A robot pedestal is held to the floor by angle brackets along its sides. This is the upright of the shorter bracket. There are two to a pedestal, so 6,000 a year at the very most; few of our 3,000 arms are ordered with a pedestal.

Heights count from the floor. The upright stands on a 170 mm long, 10 mm thick sole and is joined to it for good. Two 10 mm thick gussets brace it, 50 mm either side of the middle, up to 145 mm. The pedestal's side has two M12 threads, one above the other, 50 mm apart. In the normal position they are at 140 and 190 mm, and where no floor scanner hangs beneath, it must also be possible to set the pedestal 25 mm lower.

Each bracket takes up to 3.5 kN up or down when the robot brakes. Floors are wet with coolant.

It has to be welded to a 10 mm sole, so I use the same thickness of mild steel, S235. Laser cutting needs no tool, which suits an uncertain volume.

The plate is as long as the sole, 170 mm, and rises from 10 to 222 mm, well above the top bolt. Four 14 mm holes stand in one column at 115, 140, 165 and 190 mm. The second and fourth serve the normal height, and the first and third set the pedestal 25 mm lower. A slot would do both, but then only friction would hold the height. Between neighbouring holes 11 mm of steel remains.

Two M12 bolts at about 35 kN hold 2 × 35 × 0.15 = 10.5 kN by friction, three times the load. The column runs midway between the gussets, so a socket reaches every bolt. Coating follows welding.

The part in CadQuery (millimetres):

```python
"""Short bracket wall, drawn lying flat: y is the height above the floor, z the thickness."""

import cadquery as cq

BRACKET_LENGTH = 170
BRACKET_THICK = 10
BRACKET_HEIGHT = 222
BRACKET_HOLES = (115, 140, 165, 190)
M12_CLEAR = 14

result = (
    cq.Workplane("XY")
    .center(0, (BRACKET_HEIGHT + BRACKET_THICK) / 2)
    .rect(BRACKET_LENGTH, BRACKET_HEIGHT - BRACKET_THICK)
    .extrude(BRACKET_THICK)
    .cut(
        cq.Workplane("XY")
        .pushPoints([(0, z) for z in BRACKET_HOLES])
        .circle(M12_CLEAR / 2)
        .extrude(BRACKET_THICK)
    )
)
```
